A delivery robot docks backwards against two sprung contacts. Its own contacts are two brass bars, 70 mm long and 10 x 10 mm in section, lying level one above the other, 22 mm apart between centres. This part holds and insulates them on the outside of the robot's round ABS wall, 250 mm in radius with upright axis. With the wall's surface at the middle as datum, the bars' outer faces must lie 12 mm out. Behind the middle of each bar the wall has a 6.3 mm hole for a 6 mm brass sleeve, through which an M4 screw pulls the bar inward. The contacts carry 6 A at 29.6 V. A robot that keeps driving presses on them with up to 315 N. Staff wipe the part daily; 300 a year are needed.

The part has a hollow back, two deep pockets and a run of only 300 a year, so it is sintered from nylon powder. That needs no mould and no draft, and nylon insulates and stands knocks.

The block measures 90 x 46 mm and is 8 mm thick in the middle, so the bars stand 4 mm proud and the dock's contacts meet brass first. Its back follows the wall's 250 mm radius, which lets it seat without rocking.

Each pocket is 70.8 x 10.6 mm and keeps its bar from turning on its single screw. The pocket's floor is 2 mm thick in the middle, which puts a 10 mm bar at the 12 mm asked. Between the pockets 11.4 mm of nylon remains as insulation. A 6.3 mm hole in each floor passes the sleeve, so the bars' own screws hold the block too. The corners are rounded by 8 mm and the front edges by 2 for wiping.

CAD program (FreeCAD, mm):

```python
"""Charging block. z = 0 is the robot's wall at the block's middle; z points outward and y up."""

import FreeCAD as App
import Part
from FreeCAD import Vector

R = 250
DRUM_WALL = 4
CONTACT_Z, CONTACT_L, CONTACT_W = (72, 94), 70, 10  # charging contacts at the rear: heights above the floor, length and width
BLOCK_W, BLOCK_H, BLOCK_T, BLOCK_FLOOR = 90, 46, 8, 2
CONTACT_SLEEVE = (4.2, 6, DRUM_WALL + BLOCK_FLOOR)  # takes the screw's force and the current through the plastic
CONTACT_HOLE = CONTACT_SLEEVE[1] + 0.3

block = Part.makeBox(BLOCK_W, BLOCK_H, 2 * BLOCK_T, Vector(-BLOCK_W / 2, -BLOCK_H / 2, -BLOCK_T))
block = block.makeFillet(8, [e for e in block.Edges if abs(e.CenterOfMass.z) < 0.01])
block = block.makeFillet(2, [e for e in block.Edges if e.CenterOfMass.z > BLOCK_T - 0.01])
block = block.cut(Part.makeCylinder(R, 2 * BLOCK_H, Vector(0, -BLOCK_H, -R), Vector(0, 1, 0)))

pocket_l, pocket_w = CONTACT_L + 0.8, CONTACT_W + 0.6
for z in CONTACT_Z:
    y = z - sum(CONTACT_Z) / 2
    block = block.cut(Part.makeBox(pocket_l, pocket_w, BLOCK_T, Vector(-pocket_l / 2, y - pocket_w / 2, BLOCK_FLOOR)))
    block = block.cut(Part.makeCylinder(CONTACT_HOLE / 2, 2 * BLOCK_T, Vector(0, y, -BLOCK_T)))

result = block
Part.show(result)
```
